Two levers share one 15 mm pin in a sprung bogie, and since the rear lever's eye sits in the front lever's plane, this part carries the front lever to the pin from outside. It holds a bought dry bush, 17 mm outside and 8 mm long under a 23 mm flange, and lies on a 3 mm steel packing that begins 6 mm from the pin's centre on the lever's side, leaves a 22 mm radius free round the pin, and ends 35 mm out and 29 mm above and below; 4 mm jig pins stand at (15, 24) and (25, -16) from the pin, x toward the lever's wheel. Each takes 1,230 N at the pin on a crest and three times that in a drop, the wheels' rims come within 67 mm of the pin's centre, and 240 a year go into muddy service.

The part is a bush carrier that must pass its load sideways into a weld. I use a flat plate of S355, laser-cut and welded to the packing, with the bush hole reamed.

The bush sets the thickness: 8 mm matches its length under the flange, and the lead-ins leave 6.4 mm of full bore to support it. The load of 1,230 N over 15 x 6.4 mm is 13 MPa, and about 38 MPa in a drop, which is modest for a dry PTFE lining. The hole has 0.8 mm lead-ins, so the bush enters straight when pressed.

The outline is a 35 mm radius trimmed to 58 mm high, the same as the packing's outer edge, so one weld can run along both. It stays 32 mm clear of the wheels. Two 4 mm holes drop over the jig's pins, which hold the bush hole in place against the lever while it is welded.

CAD program (FreeCAD, mm):

```python
"""Lever lap."""

import math

import FreeCAD as App
import Part
from FreeCAD import Vector

PLATE_T = 8
LAP_R = 35
LAP_H = 58
LAP_HOLES = [(15, 24), (25, -16)]  # pins of the welding jig
LEAD_IN = 0.8  # chamfer at each mouth of a bore that takes a bush, an axle, a bearing or a spigot
BUSH_D = 17


def fitting_hole(d, low, high):
    """Hole with a lead-in at both mouths."""
    r, mouth = d / 2, d / 2 + LEAD_IN
    points = [(0, low), (mouth, low), (r, low + LEAD_IN), (r, high - LEAD_IN), (mouth, high), (0, high), (0, low)]
    profile = Part.Face(Part.makePolygon([Vector(x, 0, z) for x, z in points]))
    return profile.revolve(Vector(0, 0, 0), Vector(0, 0, 1), 360)


def lap_outline():
    y = LAP_H / 2
    x = math.sqrt(LAP_R**2 - y**2)
    return Part.Wire([
        Part.LineSegment(Vector(-x, -y, 0), Vector(x, -y, 0)).toShape(),
        Part.Arc(Vector(x, -y, 0), Vector(LAP_R, 0, 0), Vector(x, y, 0)).toShape(),
        Part.LineSegment(Vector(x, y, 0), Vector(-x, y, 0)).toShape(),
        Part.Arc(Vector(-x, y, 0), Vector(-LAP_R, 0, 0), Vector(-x, -y, 0)).toShape(),
    ])


lap = Part.Face(lap_outline()).extrude(Vector(0, 0, PLATE_T))
corners = [e for e in lap.Edges if e.BoundBox.ZLength > PLATE_T / 2]
lap = lap.makeFillet(8, corners)

for x, y in LAP_HOLES:
    lap = lap.cut(Part.makeCylinder(2, PLATE_T + 2, Vector(x, y, -1)))
lap = lap.cut(fitting_hole(BUSH_D, 0, PLATE_T))

result = lap
Part.show(result)
```
